Datum: x from the case's centre, z from the gear cover's rim. All axes lie at y = 0.

- Job: carry a servo's motor, potentiometer and the feet of its gear axles, in line.
- Sleeve: pocket 38 x 18.4 mm, ledge at z −4.2. Cover: room 37.6 x 17.9 mm above z 0, with screw bosses in its corners that end at z 0. Clamping screws, 2 mm, at ±17.7, ±7.8.
- x −9.7: ball bearing, bore 5 mm, z −0.8 to 2.2, loaded with up to 276 N sideways. The gear on it has a 13.4 mm hub from z −0.8 and a 17.4 mm wheel from z 0.9. Below it a potentiometer, 10 x 9 x 4.5 mm, face at z −4.1, bush 4 mm and 1.2 mm high, whose 2.6 mm shaft rises through.
- x 1.1: bush, 5 mm. A 15.9 mm wheel turns above it from z −2.0.
- x 10.3: gear pin, 1.99 mm. Its gear rests at z 4.6 and hangs down as a cup of 7.6 mm bore, with a 15.1 mm wheel round its rim from z −0.85.
- x 10.4: motor, face at z −4.1, boss 6.0 mm, M1.6 screws at y ±5. Its 3.8 mm pinion ends at z −0.25.
- 50,000 a year.

Four axes have to keep their distances, so one piece holds them all. It is moulded in PA6-GF30, which is stiff and needs no machining at this volume once the mould has been corrected.

- The floor is 1.8 mm thick and lies 2.3 mm below the rim, which makes height for the wheels.
- The spigot is 4.99 mm, bored for the shaft. 276 N acting 1.5 mm above its shoulder gives about 39 MPa.
- A 7 mm hood covers the motor pinion, open on the side where the wheel meshes. Its 5.2 mm head holds the gear pin in a socket 3.5 mm deep and fits inside the turning cup.
- The motor centres in a 6.02 mm pilot, and the potentiometer's bush in a 4.1 mm bore. A rectangular pocket keeps the potentiometer from turning.
- Four corner stands carry eight tongues with ribs 0.03 mm tight in the cover, which line up the upper and lower axle seats. Beads under the stands crush on the ledge and take up height errors.
- The gate sits in a 0.5 mm pocket, so its stub clears the sleeve.

The model, in CadQuery:

```python
"""Deck."""

import math
import cadquery as cq

CASE_L, CASE_W, CASE_R = 40, 20, 1
INNER_DRAFT = 0.6
LEAD_IN = 0.3
INSIDE_R = 0.4  # corners of the gate pocket
SLIP = 0.1  # play of a moulded lip in its seat, a side
SCREW_X, SCREW_Y = 17.7, 7.8
SCREW_BOSS_D = 4
CORNERS = [(sx * SCREW_X, sy * SCREW_Y) for sx in (-1, 1) for sy in (-1, 1)]
WHEEL_1_TIP_D, WHEEL_2_TIP_D, OUTPUT_WHEEL_TIP_D = 15.9, 15.1, 17.4
OUTPUT_X, LAST_CENTRES, MIDDLE_CENTRES, FIRST_CENTRES = -9.7, 10.8, 9.2, 9.3
CENTRE_X = OUTPUT_X + LAST_CENTRES
FAR_X, MOTOR_X = CENTRE_X + MIDDLE_CENTRES, CENTRE_X + FIRST_CENTRES
STAGE_1_LENGTH, STAGE_2_LENGTH, STAGE_3_LENGTH = 2.8, 5.5, 9.35
PIN_PRESS_BORE = 1.97
BUSH_SEAT_D = 4.98
BUSH_CHAMFER = 0.2
BUSH_PROUD = 0.25
FLOOR_Z, DECK_T = -2.3, 1.8  # the deck lies sunk in the sleeve
UNIT_FACE_Z = FLOOR_Z - DECK_T  # motor and potentiometer bear here
END_PLAY = 0.05  # three of these on each pin
FOOT_BUSH_TOP = FLOOR_Z + BUSH_PROUD
GEAR_1_Z = FOOT_BUSH_TOP + END_PLAY
GEAR_3_Z = GEAR_1_Z + STAGE_1_LENGTH + END_PLAY
GEAR_3_TOP = GEAR_3_Z + STAGE_3_LENGTH
UPPER_BUSH_Z = GEAR_3_TOP + END_PLAY
PINION_2_Z = UPPER_BUSH_Z - 2 * END_PLAY - STAGE_2_LENGTH
HOOD_TOP = PINION_2_Z - END_PLAY
LOWER_BEARING_Z = -0.8
LOWER_BEARING_BORE, LOWER_BEARING_WIDTH = 5, 3
RING_PLAY = 0.01
ROOM_L = 37.6
ROOM_W = 17.9
ROOM_R = 0.8
RIB_T = 0.9
REBATE_L, REBATE_W, REBATE_R = 38, 18.4, 1.6
UPPER_REBATE = 4.2
TONGUE_X, TONGUE_Y, TONGUE_H = 13.6, 3.6, 2.4  # two tongues on each stand enter the cover before the pins do
TONGUE_LEAD_IN, TONGUE_LEAD_ANGLE = 0.9, 30
FIT_RIB_D, FIT_RIB_CRUSH = 1.6, 0.03  # a rib on each tongue is tight in the cover, which puts the seats of all three axles in line
BEAD_D, BEAD_L, BEAD_CRUSH = 1, 1.1, 0.08  # the case screws crush a bead under each stand on the sleeve's ledge
SCREW_NOTCH_D = 2.6
GATE_POCKET_W, GATE_POCKET_DEPTH = 5, 0.5  # in the edge at the motor's end: what is left of the gate stays clear of the sleeve
MOTOR_PILOT_D, MOTOR_SCREW_Y, MOTOR_SCREW_HOLE, POST_D = 6.02, 5, 1.8, 3.8
WELL_D, WELL_DEPTH = 3.6, 0.5  # for the heads of the motor's screws
HOOD_D, HOOD_BORE, HOOD_CEILING, HOOD_ROOF, HOOD_HEAD_D, HOOD_SOCKET = 7, 4.5, 0.1, 0.8, 5.2, 3.5
HOOD_FOOT_D, HOOD_FOOT_H = 9.4, 0.9
WHEEL_ROOM = 0.25  # round a wheel's tips
WHEEL_1_ROOM = WHEEL_1_TIP_D / 2 + WHEEL_ROOM
SPIGOT_SHOULDER_D, SPIGOT_BORE, SPIGOT_RIB_L, SPIGOT_RIB_H = 6.4, 3, 7, 1.2
SPIGOT_TOP = LOWER_BEARING_Z + LOWER_BEARING_WIDTH - 0.1
POT_WALL, POT_SCREW_Y, POT_PILOT_D, POT_PILOT_DEPTH = 1, 6.25, 1.45, 5.3
POT_PROUD = 0.2  # the potentiometer stands out of its pocket, so that the screws clamp it
MOTOR_BOSS_H = 1.3
POT_L, POT_W, POT_H, POT_BUSH_D, POT_BUSH_H = 10, 9, 4.5, 4, 1.2


def turned(points, x=0):
    """A solid of revolution about an upright axis at x, from radius and z."""
    return cq.Workplane("XZ").polyline([(x + r, z) for r, z in points]).close().revolve(360, (x, 0), (x, 1))


def seat(d, mouth, floor, x=0, lead_in=LEAD_IN):
    """A round hole from z = mouth to z = floor, with a lead-in."""
    inward = math.copysign(lead_in, floor - mouth)
    return turned([(0, mouth), (d / 2 + lead_in, mouth), (d / 2, mouth + inward), (d / 2, floor), (0, floor)], x)


def drafted(length, width, radius, z0, z1, draft):
    """A block with round corners that narrows from z0 to z1."""
    plan = cq.Sketch().rect(length, width).vertices().fillet(radius)
    return cq.Workplane(origin=(0, 0, z0)).placeSketch(plan).extrude(z1 - z0, taper=draft)


def post(d, x, y, z0, z1, draft=INNER_DRAFT):
    """A round boss or core pin that is d across at z0 and narrows toward z1."""
    top = d / 2 - abs(z1 - z0) * math.tan(math.radians(draft))
    return turned([(0, z0), (d / 2, z0), (top, z1), (0, z1)]).translate((x, y, 0))


def beyond_wheel_1():
    """All that lies past the room of gear 1, toward the motor's end."""
    return cq.Workplane(origin=(CENTRE_X + WHEEL_1_ROOM + CASE_L / 2, 0, 0)).box(CASE_L, CASE_L, CASE_L)


def pinion_room():
    """The motor's pilot bore and the room of its pinion under the hood, open toward gear 1."""
    return (
        post(MOTOR_PILOT_D, MOTOR_X, 0, UNIT_FACE_Z, HOOD_CEILING, 0)
        .cut(beyond_wheel_1())
        .union(seat(MOTOR_PILOT_D, UNIT_FACE_Z, UNIT_FACE_Z + MOTOR_BOSS_H + 0.2, MOTOR_X))
        .union(post(HOOD_BORE, MOTOR_X, 0, UNIT_FACE_Z, HOOD_CEILING, 0))
    )


def bush_seat():
    return seat(BUSH_SEAT_D, FLOOR_Z, UNIT_FACE_Z, CENTRE_X, BUSH_CHAMFER)


def spigot_bore():
    """The way of the potentiometer's shaft."""
    return post(SPIGOT_BORE, OUTPUT_X, 0, UNIT_FACE_Z, SPIGOT_TOP)


def deck_plate(z0, z1):
    plate = drafted(REBATE_L - 2 * SLIP, REBATE_W - 2 * SLIP, REBATE_R, z0, z1, 0)
    # The corner notches let the case screws pass the deck
    notch = drafted(2 * SCREW_NOTCH_D, 2 * SCREW_NOTCH_D, SCREW_NOTCH_D / 2, z0, z1, 0)
    for x, y in CORNERS:
        plate = plate.cut(notch.translate((x + math.copysign(SCREW_NOTCH_D / 2, x), y + math.copysign(SCREW_NOTCH_D / 2, y), 0)))
    gate_pocket = drafted(2 * GATE_POCKET_DEPTH, GATE_POCKET_W, INSIDE_R, z0, z1, 0)
    return plate.cut(gate_pocket.translate((REBATE_L / 2 - SLIP, 0, 0)))


def corner_stands():
    """The deck's four stands, each with a shoulder for the cover's screw boss and two ribbed tongues beside it."""
    length, width, straight = ROOM_L - 2 * SLIP, ROOM_W - 2 * SLIP, TONGUE_H - TONGUE_LEAD_IN
    boss_x, boss_y, rib_r = SCREW_X - SCREW_BOSS_D / 2 - 2 * SLIP, SCREW_Y - SCREW_BOSS_D / 2 - 2 * SLIP, FIT_RIB_D / 2
    rib_out = FIT_RIB_CRUSH - rib_r
    stands = drafted(length, width, ROOM_R, 0, straight, 0).union(
        drafted(length, width, ROOM_R, straight, TONGUE_H, TONGUE_LEAD_ANGLE)
    )
    rib = turned([(0, 0), (rib_r, 0), (rib_r, straight - LEAD_IN), (rib_r - 2 * SLIP, straight), (0, straight)])
    for along, across in ((TONGUE_X + boss_x, ROOM_W + 2 * rib_out), (ROOM_L + 2 * rib_out, TONGUE_Y + boss_y)):
        for sx in (-1, 1):
            for sy in (-1, 1):
                stands = stands.union(rib.translate((sx * along / 2, sy * across / 2, 0)))
    shoulders = (
        cq.Workplane(origin=(0, 0, TONGUE_H / 2))
        .rarray(2 * (boss_x + SCREW_BOSS_D), 2 * (boss_y + SCREW_BOSS_D), 2, 2)
        .box(2 * SCREW_BOSS_D, 2 * SCREW_BOSS_D, TONGUE_H)
    )
    stands = stands.cut(shoulders).union(deck_plate(FLOOR_Z, 0))
    # Room for the gears
    stands = stands.cut(drafted(2 * TONGUE_X, 2 * CASE_W, CASE_R, TONGUE_H, FLOOR_Z, INNER_DRAFT))
    stands = stands.cut(drafted(2 * CASE_L, 2 * TONGUE_Y, CASE_R, TONGUE_H, FLOOR_Z, INNER_DRAFT))
    for tip_d, x in ((OUTPUT_WHEEL_TIP_D, OUTPUT_X), (WHEEL_2_TIP_D, FAR_X)):
        stands = stands.cut(post(tip_d + 2 * WHEEL_ROOM, x, 0, TONGUE_H, FLOOR_Z))
    return stands


def make_deck():
    pot_floor = UNIT_FACE_Z - POT_H + POT_PROUD
    deck = deck_plate(UNIT_FACE_Z, FLOOR_Z).union(corner_stands())

    # Spigot of the lower bearing, with its shoulder and ribs
    shoulder = (
        cq.Workplane(origin=(OUTPUT_X, 0, FLOOR_Z))
        .circle(SPIGOT_SHOULDER_D / 2)
        .extrude(LOWER_BEARING_Z - FLOOR_Z)
        .cut(cq.Workplane(origin=(CENTRE_X, 0, 0)).box(2 * WHEEL_1_ROOM, CASE_W, CASE_W))
    )
    ribs = (
        cq.Workplane(origin=(OUTPUT_X, 0, FLOOR_Z))
        .box(RIB_T, 2 * SPIGOT_RIB_L, SPIGOT_RIB_H, centered=(True, True, False))
        .union(
            cq.Workplane(origin=(OUTPUT_X - SPIGOT_RIB_L, 0, FLOOR_Z))
            .box(SPIGOT_RIB_L, RIB_T, SPIGOT_RIB_H, centered=(False, True, False))
        )
    )
    spigot = (LOWER_BEARING_BORE - RING_PLAY) / 2
    deck = deck.union(shoulder).union(ribs).union(
        turned([(0, FLOOR_Z), (spigot, FLOOR_Z), (spigot, SPIGOT_TOP - LEAD_IN), (spigot - LEAD_IN, SPIGOT_TOP), (0, SPIGOT_TOP)], OUTPUT_X)
    )

    # Hood over the motor pinion, with its foot, and the head that carries the far pin
    hood = (
        post(HOOD_D, FAR_X, 0, FLOOR_Z, HOOD_CEILING + HOOD_ROOF)
        .union(post(HOOD_FOOT_D, FAR_X, 0, FLOOR_Z, FLOOR_Z + HOOD_FOOT_H, 0))
        .intersect(beyond_wheel_1())
    )
    deck = deck.union(hood).union(post(HOOD_HEAD_D, FAR_X, 0, HOOD_CEILING, HOOD_TOP))

    # Underneath: the beads, and a pocket that keys the potentiometer, with a screw post on each side
    beads = (
        cq.Workplane("XZ")
        .workplane(offset=REBATE_W / 2 - SLIP)
        .pushPoints([(side * (TONGUE_X + BEAD_D), BEAD_D / 2 - UPPER_REBATE - BEAD_CRUSH) for side in (-1, 1)])
        .circle(BEAD_D / 2)
        .extrude(-BEAD_L)
    )
    deck = deck.union(beads).union(beads.mirror("XZ"))
    pot_depth = UNIT_FACE_Z - pot_floor
    pot_posts = (
        cq.Workplane(origin=(OUTPUT_X, 0, pot_floor))
        .slot2D(2 * POT_SCREW_Y + POST_D, POST_D, 90)
        .extrude(pot_depth, taper=-INNER_DRAFT)
    )
    pot_pocket = (
        cq.Workplane(origin=(OUTPUT_X, 0, pot_floor))
        .rect(POT_L + 0.3, POT_W + 0.3)
        .extrude(pot_depth, taper=INNER_DRAFT)
    )
    pot_holder = (
        drafted(POT_L + 2 * POT_WALL + 0.3, POT_W + 2 * POT_WALL + 0.3, POT_WALL, pot_floor, UNIT_FACE_Z, -INNER_DRAFT)
        .translate((OUTPUT_X, 0, 0))
        .union(pot_posts)
        .cut(pot_pocket)
    )
    deck = deck.union(pot_holder)
    pilot = seat(POT_PILOT_D, pot_floor, pot_floor + POT_PILOT_DEPTH, OUTPUT_X, LEAD_IN / 2)
    for side in (-1, 1):
        deck = deck.cut(pilot.translate((0, side * POT_SCREW_Y, 0)))
    deck = deck.cut(pinion_room())
    for side in (-1, 1):
        deck = deck.cut(post(MOTOR_SCREW_HOLE, MOTOR_X, side * MOTOR_SCREW_Y, UNIT_FACE_Z, FLOOR_Z, 0))
        deck = deck.cut(post(WELL_D, MOTOR_X, side * MOTOR_SCREW_Y, FLOOR_Z - WELL_DEPTH, HOOD_TOP, 0))
    return (
        deck.cut(seat(PIN_PRESS_BORE, HOOD_TOP, HOOD_TOP - HOOD_SOCKET, FAR_X))
        .cut(bush_seat())
        .cut(seat(POT_BUSH_D + SLIP, UNIT_FACE_Z, UNIT_FACE_Z + POT_BUSH_H + 0.1, OUTPUT_X))
        .cut(spigot_bore())
    )


result = make_deck()
```
